We need 1,200 supports a year for the plastic covers of a low indoor robot, four to a robot. Each stands on the steel base plate, over a hole countersunk from below for an M5 screw. On its top lie two formed covers, one on the other, 5.6 mm thick together, with 7 mm holes; an M5 × 16 screw with a 15 mm washer, 1.2 mm thick, holds both down from above.

The covers' underside is 177.4 mm above the base plate. Someone leaning on the cover may press one support with 300 N, or push its top sideways with 30 N. The covers come off for service, so the top thread is used again and again. Leads run close by, so keep it slim and without sharp edges.

A plain round bar is the whole answer: 6061, 15.875 mm in diameter, a stock size that needs no turning on its outside. It is sawn, faced to 177.4 mm and tapped at both ends.

The diameter comes from the two ends. On top, the 15 mm washer is backed over almost its full width, so the soft covers are clamped and not dished. Below, the sideways push brings 30 × 0.177 = 5.3 N m to the joint. With 5 kN in the screw and 14.9 mm of bearing face, it opens only at 5,000 × 14.9 / 8 = 9.3 N m.

The bar itself sees 5,300 / 393 = 13.5 MPa. Leaning adds under 2.

Both threads are 14 mm deep, nearly three diameters, because aluminium threads wear when a cover is taken off often. The cover screw fills only 16 - 5.6 - 1.2 = 9.2 mm of the upper one; when those turns are worn, an M5 × 20 reaches 13.2 mm deep, into fresh ones. Both ends are alike, so the pillar can't go in upside down. Chamfers of 0.5 mm take off the edges.

The part in CadQuery (millimetres):

```python
"""Cover pillar."""

import cadquery as cq

TOP_WALL, END_WALL = 2.9, 2.7  # as formed
RECESS_Z = 216  # top face of the upper cover, where the washer lies; like FLOOR, the base plate's top, it is measured from the ground
CORE_Z = RECESS_Z - TOP_WALL
FLOOR = 33
COVER_SEAT = CORE_Z - END_WALL
PILLAR_D = 15.875
PILLAR_TAP = (5, 14)
LEAD_IN = 0.5
PITCH = {3: 0.5, 4: 0.7, 5: 0.8, 6: 1, 8: 1.25, 10: 1.5, 16: 2}


def blind_taps(body, places, d, depth):
    """Tapped holes down from these places in the open part, drilled three pitches deeper."""
    for face in places:
        body = body.faces(face).workplane().hole(d, depth)
        body = body.faces(face).workplane().hole(d - PITCH[d], depth + 3 * PITCH[d])
    return body


length = COVER_SEAT - FLOOR
pillar = (
    cq.Workplane("XY")
    .circle(PILLAR_D / 2)
    .extrude(length)
    .faces("<Z or >Z")
    .edges()
    .chamfer(LEAD_IN)
)
pillar = blind_taps(pillar, [">Z", "<Z"], *PILLAR_TAP)

result = pillar
```
